Each eye of a toy robot is a turning body with four printed expressions, seen one at a time through a window. Two of them share one shaft and must never slip against each other.

- Datum: middle of the shaft, distances along it.
- Shaft: 4.6 mm square, with a shoulder 7.2 mm across at 8.4 mm for the inner end to rest on.
- An ear's hub, 9 mm across, begins at 30.9 mm.
- The window spans 9.6 to 28.4 mm and is 25.5 mm high. Its surround ends 21.3 mm from the axis.
- The shaft turns in quarter turns, with about 0.015 N m.
- A finger may push on the eye with 70 N.
- The surface must take a durable print.
- Needed: 120,000 a year.

A radius of 20.5 mm gives 129 mm of circumference. There the window's straight 25.5 mm shows about 28 mm of the curved wall, so four pictures need about 112 mm. The drum still clears the window's surround by 0.8 mm.

White ABS takes print well and is the background colour as moulded. The drum is a cup with 1.5 mm walls, closed at the inner end and open toward the ear, so the mould pulls straight. One degree of draft takes only 0.4 mm off the radius over the 22 mm length. The closed end has a 2.5 mm round edge.

A hub runs the full length on the shaft, and joins the cup at the closed end and through six radial ribs. Its square is 0.06 mm tight over the first 6 mm only, behind a 0.5 mm lead-in. Beyond that the bore opens with its draft and comes clear of the shaft at 9.1 mm, so the press stays short. With 22 mm of length the drum ends 0.5 mm before the ear's hub. Left and right are the same part.

The ribs are there for the finger. In the middle of the window 70 N acts 9.9 mm from the middle of the closed end's 1.5 mm wall. Without ribs the 690 N mm bend that wall to about 60 MPa round the hub, where ABS yields at about 40 MPa; nearer the ear it is worse. The ribs are 0.9 mm thick at the closed end, thin to 0.5 mm with their draft and run to 1 mm short of the rim. Each is 19.5 mm deep, with a section modulus of 40 mm³. While the cup stays round, at most a third of the moment falls on one rib: 230 N mm, which bend it to 6 MPa. A push at the window's outer edge makes 1,350 N mm, and 11 MPa. Straight over a rib the wall gives and shares out less, but even the whole 1,350 N mm would bend a single rib to 34 MPa, still below the yield. The ribs pull with the core, and are thin enough to leave little sink under the print.

The part in CadQuery (millimetres):

```python
"""Eye drum. Both drums are pressed on the shaft blank, and then printed together in a jig that indexes on the shaft's four-pointed detent cam, so that the two eyes always match.
Z = 0 is the closed inner end, 8.4 mm from the middle of the shaft; Z points outward, toward the ear."""

import math
import cadquery as cq

PIN_DRAFT = 0.55
LEAD_IN = 0.5
EAR_HUB_D = 9
DRUM_R = 20.5
DRUM_W = 22
DRUM_WALL = 1.5
SHAFT_SQUARE = 4.6
DRUM_SEAT_L = 6
DRUM_PRESS = 0.06
DRUM_RIBS = 6
DRUM_RIB = 0.9  # thickness at the closed end


def tan(degrees):
    return math.tan(math.radians(degrees))


def prism(length, width, z0, z1, draft, x=0):
    """A rectangle at z0, centred on x, narrowing by its draft toward z1 (widening, if that is negative)."""
    by = 2 * (z1 - z0) * tan(draft)
    return (
        cq.Workplane("XY", origin=(x, 0, z0))
        .rect(length, width)
        .workplane(offset=z1 - z0)
        .rect(length - by, width - by)
        .loft(ruled=True)
    )


r0 = DRUM_R - DRUM_W * tan(1)
eye = (
    cq.Workplane("XZ")
    .polyline([
        (0, 0),
        (r0, 0),
        (DRUM_R, DRUM_W),
        (DRUM_R - DRUM_WALL, DRUM_W),
        (r0 - DRUM_WALL, DRUM_WALL),
        (EAR_HUB_D / 2 + 0.3, DRUM_WALL),
        (EAR_HUB_D / 2, DRUM_W),
        (0, DRUM_W),
    ])
    .close()
    .revolve(360, (0, 0, 0), (0, 1, 0))
)
eye = eye.faces("<Z[-2]").edges(cq.selectors.RadiusNthSelector(0)).fillet(0.5)
eye = eye.faces("<Z[-2]").edges(cq.selectors.RadiusNthSelector(-1)).fillet(1)
eye = eye.faces("<Z").edges().fillet(2.5)

# Ribs from hub to wall, which carry a finger's push on the eye
rib_x0, rib_x1 = EAR_HUB_D / 2 - 0.5, DRUM_R - DRUM_WALL + 0.4
rib = prism(rib_x1 - rib_x0, DRUM_RIB, DRUM_WALL - 0.5, DRUM_W - 1, PIN_DRAFT, x=(rib_x0 + rib_x1) / 2)
for k in range(DRUM_RIBS):
    eye = eye.union(rib.rotate((0, 0, 0), (0, 0, 1), 360 * k / DRUM_RIBS))

# A square seat with a lead-in, tight on the shaft, and behind it a bore that opens with its draft, clear of the shaft from Z = 9.1
seat = SHAFT_SQUARE - DRUM_PRESS
eye = (
    eye.cut(cq.Workplane("XY").rect(seat, seat).extrude(DRUM_SEAT_L))
    .cut(prism(seat + 2 * LEAD_IN, seat + 2 * LEAD_IN, 0, LEAD_IN, 45))
    .cut(prism(seat, seat, DRUM_SEAT_L, DRUM_W, -PIN_DRAFT))
)

result = eye
```
